- Function: the shut screen of a console drawer rests on one of these at each side. It must let the fitter set the screen level.
- Mounting: the flat face of the screen's hinge leaf, with an M4 thread 19.5 from the hinge axis on the leaf's centreline.
- Screw: M4x6, countersunk at 90 degrees, with a small head 6.4 across. An ordinary M4 head is too wide to sit flush.
- Counterpart: a fixed steel nose, 2 thick, lying 1.5 to 3.5 out from the leaf's face. Its top is 5.0 below the hinge axis when the screen is shut.
- A slide rail runs past 4.2 out from the leaf's face.
- The screen's free edge is 435 from the axis. Errors in the parts add up to 0.3 at the nose.
- Load: 205 N on each side, from a 4.2 kg screen with its centre 0.2 m out, with no help from hinge friction.
- 4,000 a year.

An error of 0.3 at the nose shows as 0.3 x 435 / 20 = 6.5 mm at the screen's edge, so the stop has to be adjustable. A round disc with its hole 0.5 off centre does it in one piece: turned about its screw it raises or lowers the contact by 0.5, or about 11 at the edge.

The disc is 10 across, so in its middle setting it just touches a nose 5.0 below the axis. It is 3.5 thick, which covers the nose's full 2 mm and stays 0.7 clear of the rail. The M4 head must therefore be countersunk; 1.3 of steel remains beside it at the thinnest place.

The contact is a short line: 0.418 x √(205 x 206,000 / (2 x 5)) is about 860 MPa. That calls for hardened steel, here C45, turned from bar, drilled and countersunk, then hardened. The screw's clamping has to hold only 205 x 0.5, or 0.1 N m.

The part in FreeCAD (millimetres):

```python
"""Stop cam. Z is 0 on its outer face, about its screw.."""

import FreeCAD as App
import Part
from FreeCAD import Vector

M4 = 4
SINK = 1.6
SUPPORT_T = 2
CAM_D = 10
CAM_THROW = 0.5
WASHER_T = 1.5

height = WASHER_T + SUPPORT_T
sink_r = SINK * M4 / 2

cam = Part.makeCylinder(CAM_D / 2, height, Vector(CAM_THROW, 0, -height))
hole = Part.makeCylinder((M4 + 0.4) / 2, height + 2, Vector(0, 0, -height - 1))
# 90 degree countersink: as deep as its radius
sink = Part.makeCone(0, sink_r, sink_r, Vector(0, 0, -sink_r))

result = cam.cut(hole).cut(sink)
Part.show(result)
```
